- Housing of a drum brake's hydraulic cylinder: two pistons in one bore push the shoes apart.
- Datum: middle of the bore's axis; "up" as on the car.
- Backing plate: 22 mm from the axis, 2.5 mm thick, with a 23 mm locating hole on the datum. Two M6 × 10 bolts, 36 mm apart, 9.5 mm below.
- Pipe: 4.75 mm flared, M10 × 1 nut, through the locating hole.
- Pistons: 18.98 mm; guiding lands 20 to 33.5 mm from the middle at rest, moving out 5 mm. Free seal lips 19.85 mm.
- Boots: beads 24.7 mm inside, 3.2 mm wide, starting 27 mm from the middle; 29.6 mm inside beyond.
- Bleed screw: M8 × 1, 8 N·m. Its axis crosses the plate's face 18 mm up, leaning 22° upward. Thread ends 10.5 mm deep; 90° cone seals on a 3 mm edge 16.2 mm deep.
- 10 MPa, proof 20 MPa; glycol fluid, road salt.
- Bulk finishing without masking; 118° drills.
- 50,000 a year.

Grey iron EN-GJL-250 can be cast cheaply and its honed bore runs bare. It is sand cast solid and zinc plated before machining, so no bore or thread needs masking. The cost is bare machined faces, which can rust at the pad.

The bore is 19.05 mm and the body 73 mm long, so 10 mm of each land stays guided with its piston 5 mm out. The mouths open at 20° to 20.1 mm, wider than the free seal lips. Outside them, a 26 mm groove, 3.5 mm wide, stretches each boot's bead by 5%.

A 33 mm barrel sees 40 MPa of hoop stress at proof pressure. A three-lobed pad carries the two bolt holes and the bleed port. The bolt holes have 8 mm of full thread and end 3.1 mm from the bore; the bleed seat leaves 3.4 mm.

The boss is 5 mm high, to pass through the plate, with a shallow relief round its root.

CAD program (CadQuery, mm):

```python
"""Body, drawn upside down: z points down on the car. The origin is the middle of the bore's axis."""

import cadquery as cq
from math import cos, radians, sin, tan

BARREL_D, SHOULDER_X = 33, 27
BORE_D, BODY_END = 19.05, 36.5  # 3/4 inch bore
MOUTH_L, MOUTH_ANGLE = 1.5, 20  # lead-in for the seal
BEAD_GROOVE_D, BEAD_GROOVE_W, RIM_D, RIM_CHAMFER = 26, 3.5, 29, 0.8  # seat of the boot
CAST_STOCK = 2  # machined off
CAST_FILLET = 3
PAD_Y = 22
CROWN_Z, VALLEY, LOBE, SIDE_X = 15.4, (9.3, 11.8), (24, 19.3), 24.6  # corners of the pad's outline
CROWN_R, VALLEY_R, LOBE_R, LEDGE_R, KNEE_R = 13, 8, 6.2, 1.5, 3
PAD_ROWS = [  # y; swell of the crown and of the bolt lobes; ledge below the axis, x of its knee; corner and radius of the bleed lobe
    (-26, -0.2, -0.4, 2, 18.5, 32, 7.5),
    (-14, 1, 1.8, 6, 21, 31.5, 12.5),
    (-2, 2.2, 3, 9, 23, 24.5, 22),
    (8.5, -2, -2, 6, 18, 12, 18),  # runs out into the back of the barrel
]
BOSS_D, BOSS_H, BOSS_CHAMFER = 23, 5, 1.2  # locates in the backing plate
RELIEF_D, RELIEF_R, RELIEF_DEPTH = 24.8, 1, 0.15  # round the root of the boss; as deep as a lathe tool reaches
TAP_LEAD, TAP_ROOM = 2, 1.5  # past the full thread: the lead of a short-lead tap (form E), then room for chips
BOLT_X, BOLT_Z, BOLT_D, BOLT_PITCH, BOLT_SINK_D = 18, 9.5, 6, 1, 6.8  # M6, for the backing plate's bolts
BOLT_THREAD = 8  # full thread, for M6x10 through a plate of 2.5
INLET_D, BLEED_D, PORT_PITCH, PORT_SINK = 10, 8, 1, 0.3  # M10x1 and M8x1
INLET_THREAD, INLET_HOLE_D = 7, 3.3  # ISO 4038 port for a 4.75 brake pipe
DRILL_POINT = 118  # also the seat of the bleed screw, and that of the flare, 115 in the standard
BLEED_Z, BLEED_TILT, SPOT_D, SPOT_DEPTH = 18, 22, 11.5, 1.8
BLEED_THREAD = 11.5  # full thread, from the pad's face
BLEED_HOLE_D, BLEED_HOLE_END = 3, 24  # meets the bore where it is highest on the car


def cone(d, angle=DRILL_POINT):
    """Height of a cone of that diameter and included angle."""
    return d / 2 / tan(radians(angle / 2))


INLET_CORE_D, BLEED_CORE_D = INLET_D - PORT_PITCH, BLEED_D - PORT_PITCH
BOLT_TAPPED, INLET_TAPPED, BLEED_TAPPED = [full + TAP_LEAD for full in (BOLT_THREAD, INLET_THREAD, BLEED_THREAD)]
BOLT_DRILLED, INLET_DRILLED, BLEED_DRILLED = [tapped + TAP_ROOM for tapped in (BOLT_TAPPED, INLET_TAPPED, BLEED_TAPPED)]
MOUTH_D = BORE_D + 2 * MOUTH_L * tan(radians(MOUTH_ANGLE))
SPOT_RISE = SPOT_D / 2 * tan(radians(BLEED_TILT))
PAD = cq.Plane.named("XZ", (0, -PAD_Y, 0))
INLET = cq.Plane.named("XZ", (0, -PAD_Y - BOSS_H, 0))
BLEED = cq.Plane((0, -PAD_Y, -BLEED_Z), (1, 0, 0), (0, -cos(radians(BLEED_TILT)), -sin(radians(BLEED_TILT))))
BOLTS = [(-BOLT_X, BOLT_Z), (BOLT_X, BOLT_Z)]


def turned(plane, *corners):
    """Solid turned about the plane's normal, from corners (diameter, z) of its half section."""
    half = cq.Workplane(cq.Plane(plane.origin, plane.xDir, plane.yDir * -1))
    return half.polyline([(d / 2, z) for d, z in corners]).close().revolve(360, (0, 0, 0), (0, 1, 0))


def drilled(plane, d, depth, above=0):
    """Cutter for a blind hole that ends in the drill's point."""
    return turned(plane, (0, above), (d, above), (d, -depth), (0, -depth - cone(d)))


def rounded(workplane, corners, radii):
    """Closed wire through the corners, each with its own fillet."""
    points = [cq.Vector(x, y, 0) for x, y in corners]
    arcs = []
    for i, (point, r) in enumerate(zip(points, radii)):
        back = (points[i - 1] - point).normalized()
        ahead = (points[(i + 1) % len(points)] - point).normalized()
        half_angle = back.getAngle(ahead) / 2
        reach = r / tan(half_angle)
        middle = point + (back + ahead).normalized() * (r / sin(half_angle) - r)
        arcs.append((point + back * reach, middle, point + ahead * reach))
    outline = workplane.moveTo(arcs[-1][2].x, arcs[-1][2].y)
    for start, middle, end in arcs:
        outline = outline.lineTo(start.x, start.y).threePointArc((middle.x, middle.y), (end.x, end.y))
    return outline.close().val()


def pad_outline(y, rise, swell, ledge, knee, tip, tip_r):
    half = [(VALLEY[0], VALLEY[1] + swell), (LOBE[0] + swell, LOBE[1] + 1.6 * swell), (SIDE_X + swell, -ledge), (knee, -ledge)]
    radii = [VALLEY_R - swell, LOBE_R + swell, LEDGE_R, KNEE_R]
    corners = [(0, CROWN_Z + rise), *half, (0, -tip), *[(-x, z) for x, z in half[::-1]]]
    return rounded(cq.Workplane("XZ", origin=(0, y, 0)), corners, [CROWN_R, *radii, tip_r, *radii[::-1]])


def casting():
    """Barrel and pad as cast; the mould parts at z = 0."""
    pad = cq.Workplane(obj=cq.Solid.makeLoft([pad_outline(*row) for row in PAD_ROWS]))
    barrel = cq.Workplane("XY").cylinder(2 * (BODY_END + CAST_STOCK), BARREL_D / 2).rotate((0, 0, 0), (0, 1, 0), 90)
    # where the pad meets the barrel, clear of the barrel's ends
    joint = cq.selectors.BoxSelector(
        (-BODY_END, -BARREL_D, -BARREL_D), (BODY_END, BARREL_D, BARREL_D), boundingbox=True
    )
    return pad.union(barrel).faces("%CYLINDER").edges(joint).fillet(CAST_FILLET)


rim_x, clear_d, past = SHOULDER_X + BEAD_GROOVE_W, 2 * BARREL_D, BODY_END + CAST_STOCK

body = casting().cut(cq.Workplane(PAD).rect(4 * BODY_END, 4 * BODY_END).extrude(PAD_Y))
boss = cq.Workplane(PAD).circle(BOSS_D / 2).extrude(BOSS_H).faces("<Y").edges().chamfer(BOSS_CHAMFER)
relief = cq.Solid.makeTorus(
    RELIEF_D / 2, RELIEF_R, cq.Vector(0, -PAD_Y - RELIEF_R + RELIEF_DEPTH, 0), cq.Vector(0, -1, 0)
)
body = body.union(boss).cut(cq.Workplane(obj=relief))
body = body.cut(cq.Workplane("YZ").circle(BORE_D / 2).extrude(2 * BODY_END, both=True))

# lead-in, and seat of the boot
end = turned(
    cq.Plane.named("YZ"),
    (0, BODY_END - MOUTH_L), (BORE_D, BODY_END - MOUTH_L), (MOUTH_D, BODY_END),
    (RIM_D - 2 * RIM_CHAMFER, BODY_END), (RIM_D, BODY_END - RIM_CHAMFER), (RIM_D, rim_x),
    (BEAD_GROOVE_D, rim_x), (BEAD_GROOVE_D, SHOULDER_X), (clear_d, SHOULDER_X), (clear_d, past), (0, past),
)
body = body.cut(end).cut(end.mirror("YZ"))

for x, z in BOLTS:
    body = body.cut(drilled(cq.Plane.named("XZ", (x, -PAD_Y, z)), BOLT_D - BOLT_PITCH, BOLT_DRILLED))
body = body.copyWorkplane(cq.Workplane(PAD)).pushPoints(BOLTS).cskHole(BOLT_D, BOLT_SINK_D, 90, BOLT_TAPPED)

body = body.cut(drilled(INLET, INLET_CORE_D, INLET_DRILLED)).cut(drilled(INLET, INLET_HOLE_D, PAD_Y))
body = body.copyWorkplane(cq.Workplane(INLET)).cskHole(INLET_D, INLET_D + 2 * PORT_SINK, 90, INLET_TAPPED)

body = (
    body.cut(drilled(BLEED, SPOT_D, SPOT_DEPTH, above=SPOT_RISE))
    .cut(drilled(BLEED, BLEED_CORE_D, BLEED_DRILLED))
    .cut(drilled(BLEED, BLEED_HOLE_D, BLEED_HOLE_END))
)
body = body.copyWorkplane(cq.Workplane(BLEED)).hole(BLEED_D, BLEED_TAPPED)

result = body
```
